Please design the shaft that turns the work chuck of a parallel seam welder. It turns up to 360° either way, at most 90°/s, in a dry-nitrogen glove box. We make 30 a year.

All heights run downward from the chuck's underside, in mm.

- Chuck, at 0: 20 mm bore, 14 mm deep; four M4 screws on a 36 mm circle reach 7 mm below its underside.
- Toothed pulley, 8 to 23: 20 mm bore, and a hole for a 4 mm drive pin 18 mm from the axis. Peak torque is 2.6 N m.
- Two 6004 bearings, 23 to 35 and 59 to 71, with a spacer between their inner rings.
- An M20 x 1 lock nut, 10 mm long, from 71 down. It clamps rings, spacer and pulley together.

The welding rollers press down with 98 N, up to 75 mm from the axis. The chuck must run true to the bearings.

The brief asks for one axis shared by chuck, pulley and bearings. Turning gives that, and 303 stainless cuts freely and needs no plating that would alter the fits.

The 50 mm flange is 8 mm thick. The chuck's screws use 7 mm of its thread and so end short of the pulley. A 4 mm high pilot, 19.96 mm across, centres the chuck.

The journal is 20.01 mm, a light press in the bearings, so that their inner rings don't creep. The M20 x 1 thread is 11 mm long for the 10 mm nut. Reliefs 2 mm wide let the threading tool and the grinding wheel run out.

Bending is worst in the 19.4 mm relief under the flange: 98 N × 75 mm = 7.35 N m, or 32 × 7,350 / (π × 19.4³) = 10 MPa. The bearings, not strength, set the diameter.

The drive pin is pressed into a 3.98 mm hole in the flange. At peak torque it carries 2.6 / 0.018 = 144 N.

The part in CadQuery (millimetres):

```python
"""Spindle. z = 0 is the flange's underside, 8 mm below the chuck's underside, and z points up."""

import cadquery as cq

SPINDLE_D, SPINDLE_L, SPINDLE_FLANGE_D, SPINDLE_FLANGE, SPINDLE_CIRCLE = 20, 74, 50, 8, 36
SPINDLE_THREAD = 11
RELIEF = 2
PRESS, PIN_PRESS = 0.01, 0.02  # the journal is ground this much over size, and the drive pin's hole reamed this much under
DRIVE_PIN = 4

end, journal, pilot = -SPINDLE_L, SPINDLE_D + PRESS, SPINDLE_D - 0.04
thread_root, journal_root = SPINDLE_D - 1.6, SPINDLE_D - 0.6

# Corners (diameter, z), revolved about z.
profile = [
    (0, end),
    (SPINDLE_D - 2, end),
    (SPINDLE_D, end + 1),
    (SPINDLE_D, end + SPINDLE_THREAD),
    # run-outs of thread and grinding wheel
    (thread_root, end + SPINDLE_THREAD),
    (thread_root, end + SPINDLE_THREAD + RELIEF),
    (journal, end + SPINDLE_THREAD + RELIEF),
    (journal, -RELIEF),
    (journal_root, -RELIEF),
    (journal_root, 0),
    (SPINDLE_FLANGE_D, 0),
    (SPINDLE_FLANGE_D, SPINDLE_FLANGE),
    (pilot, SPINDLE_FLANGE),
    (pilot, SPINDLE_FLANGE + 3.5),
    (pilot - 1, SPINDLE_FLANGE + 4),
    (0, SPINDLE_FLANGE + 4),
]

spindle = (
    cq.Workplane("XZ")
    .polyline([(d / 2, z) for d, z in profile])
    .close()
    .revolve(360, (0, 0, 0), (0, 1, 0))
)

tapped = (
    cq.Workplane("XY")
    .polarArray(SPINDLE_CIRCLE / 2, 45, 360, 4)
    .circle(4 / 2)
    .extrude(SPINDLE_FLANGE)
)
drive_pin = (  # drives from the pulley
    cq.Workplane("XY")
    .center(SPINDLE_CIRCLE / 2, 0)
    .circle((DRIVE_PIN - PIN_PRESS) / 2)
    .extrude(SPINDLE_FLANGE)
)

result = spindle.cut(tapped).cut(drive_pin)
```
